Three AA cells (up to 14.5 x 50.5 mm) go into a toy's tail, and this piece holds them with their contacts. The tail leaves a room 68 mm long, 34 mm wide and 29 mm deep, open on one broad side under a door. The cells lie along it and are changed through the door. The tray itself goes in from the other side, before the tail's two halves are joined. Its rim then lies under the edge of the door's opening, and two ribs back it from behind. Its ends stand in that opening, which is 62.1 mm long and 25.1 mm wide there, and so locate it.

Each cell has two contact plates, 6.2 mm wide and 0.3 mm thick. They reach 5.6 mm from the cell's axis towards the door and 4 mm the other way. At the plus end a leaf stands 2.3 mm off the plate; at the minus end a coil is 5.2 mm long when pressed. Each plate has a tag 2 mm wide, to be soldered outside the tray. The coils push with 3 to 5 N. A ribbon 8 mm wide and 0.15 mm thick, glued to the tray's inside, runs under the lowest cell and round the next: a pull lifts them out.

The toy gets dropped. No lead may lie among the cells. We need 200,000 a year.

Three cells side by side would need about 44 mm, and the room is 34 mm wide. So two lie under the door, 15 mm apart, and the third sits in a trough below and between them, 12.5 mm deeper. The axes are then 14.6 mm apart, just enough for the thickest cell.

ABS is stiff enough for the coils, and one injection moulding forms everything. Cradles of 7.4 mm radius hold the cells, and the wall outside them is 1.2 mm. The tray takes 62 x 32.5 x 27 mm.

Each plate slides into its own groove from the door's side. The grooves lie 57.4 mm apart, which is a cell plus leaf, coil and plates, less the groove's width. A slot in each groove's floor lets the tag through, where it is bent over: this locks the plate and puts the solder joint outside. All grooves open one way, so the mould needs no slides.

The model, in CadQuery:

```python
"""Battery tray."""

import math
import cadquery as cq

PIN_DRAFT = 0.6
FAR = 70


def slab(x0, y0, x1, y1, z0, z1, draft=PIN_DRAFT):
    """A prism with this outline at z0, which widens towards z1 by its draft (negative: narrows)."""
    high, grow = abs(z1 - z0), abs(z1 - z0) * math.tan(math.radians(draft))
    below, above = (0, grow) if z1 > z0 else (grow, 0)
    long, wide, inset = x1 - x0 + 2 * below, y1 - y0 + 2 * below, below - above
    return cq.Workplane("XZ", origin=((x0 + x1) / 2, (y0 + y1) / 2, (z0 + z1) / 2)).wedge(
        long, high, wide, inset, inset, long - inset, wide - inset
    )


CELL_D = 14.3
CELL_LENGTH = 50.3
STRIP = 0.3
CELL_CONTACT_WIDE, CELL_CONTACT_ABOVE, CELL_CONTACT_BELOW = 6.2, 5.6, 4  # a cell's contact, about the cell's axis
TAG_WIDE = 2
TAG_FLOOR = 1.3
TAG_ROOM = 0.7
GROOVE, HOLDER, HOLDER_BACK = 1, 3, 2.2
LEAF_HIGH = 2.3  # a cell's plus end bears on a leaf, and a coil presses on its minus end with 3 to 5 N, short cell or long
COIL_D = 4.6
COIL_FITTED = 5.2
BAY_LENGTH = CELL_LENGTH + LEAF_HIGH + COIL_FITTED + 2 * STRIP - HOLDER - GROOVE


def cell_slot(x, y, facing, level, mouth):
    """The groove for the contact of a cell whose axis lies at this level, with a window for its leaf or coil."""
    half, window, floor = CELL_CONTACT_WIDE / 2 + 0.15, COIL_D / 2 + 0.15, level - CELL_CONTACT_BELOW
    x0, x1 = sorted((x, x + facing * HOLDER))
    groove = slab(x - GROOVE / 2, y - half, x + GROOVE / 2, y + half, floor, mouth)
    return groove.union(slab(x0, y - window, x1, y + window, floor, mouth))


def tag_slot(x, y, facing, level):
    """The way of a contact's tag through the floor of its groove."""
    x0, x1 = sorted((x, x - facing * (GROOVE / 2 + TAG_ROOM)))
    half, floor = TAG_WIDE / 2 + 0.15, level - CELL_CONTACT_BELOW
    return slab(x0, y - half, x1, y + half, floor, floor - TAG_FLOOR - 0.5)


BAY_WALLS = (6.1, 6.1 + BAY_LENGTH + HOLDER)  # the middles of the contacts' grooves
TRAY_CELLS = [(-7.5, 4.8), (7.5, 4.8), (0, -7.7)]  # y, and the level towards the door: two cells lie under it, the third in a trough beneath them
TRAY_CONTACTS = (-7.9, 7.9, 0)  # each in a groove of its own
CRADLE, TRAY_WALL, TRAY_RIM, HOLDER_HALF = CELL_D / 2 + 0.25, 1.2, 6.6, 4.5


def hull(wall, top):
    """The three cradles, or with a wall the tray round them."""
    (y, upper), (_, lower), radius = TRAY_CELLS[1], TRAY_CELLS[2], CRADLE + wall
    ends = (BAY_WALLS[0] + HOLDER / 2 + 0.1 - wall, BAY_WALLS[1] - HOLDER / 2 - 0.1 + wall)
    rim, corner = y + radius + 0.15, (radius + 0.1, upper - math.sqrt(radius ** 2 - (radius + 0.1 - y) ** 2))
    turn = math.acos((corner[0] - y) / radius) / 2
    middle = (y + radius * math.cos(turn), upper - radius * math.sin(turn))
    trough = (
        cq.Workplane("YZ")
        .moveTo(-rim, upper + 8)
        .lineTo(rim, upper + 8)
        .lineTo(y + radius, upper)
        .threePointArc(middle, corner)
        .lineTo(radius, lower)
        .threePointArc((0, lower - radius), (-radius, lower))
        .lineTo(-corner[0], corner[1])
        .threePointArc((-middle[0], middle[1]), (-y - radius, upper))
        .close()
        .extrude(FAR)
        .edges("|X")
        .filter(lambda edge: abs(edge.Center().z - corner[1]) < 0.01)
        .fillet(1.5 * TRAY_WALL - wall)
    )
    trough = trough.intersect(slab(ends[0], -30, ends[1], 30, top, -20, -PIN_DRAFT))
    return (
        trough.faces("<X or >X")
        .edges()
        .filter(lambda edge: edge.Center().z < top - 0.01)
        .fillet(TRAY_WALL / 2 + wall)
    )


def tray_hollow():
    top = TRAY_CELLS[0][1] + CELL_CONTACT_ABOVE + 1
    room = hull(0, top)
    for x, facing in zip(BAY_WALLS, (1, -1)):
        for y, (_, level) in zip(TRAY_CONTACTS, TRAY_CELLS):
            room = room.union(cell_slot(x, y, facing, level, top))
    return room


tray = hull(TRAY_WALL, TRAY_RIM)
for x, facing in zip(BAY_WALLS, (1, -1)):
    x0, x1 = sorted((x - facing * HOLDER_BACK, x + facing * HOLDER))
    half = TRAY_CONTACTS[1] + HOLDER_HALF
    tray = tray.union(slab(x0, -half, x1, half, TRAY_RIM, TRAY_CELLS[0][1] + CELL_CONTACT_ABOVE + 0.2, -PIN_DRAFT))
    for wide, (_, level) in ((half, TRAY_CELLS[0]), (HOLDER_HALF + 0.2, TRAY_CELLS[2])):
        tray = tray.union(slab(x0, -wide, x1, wide, TRAY_RIM, level - CELL_CONTACT_BELOW - TAG_FLOOR, -PIN_DRAFT))
    for y, (_, level) in zip(TRAY_CONTACTS, TRAY_CELLS):
        tray = tray.cut(tag_slot(x, y, facing, level))
tray = tray.cut(tray_hollow())

result = tray
```
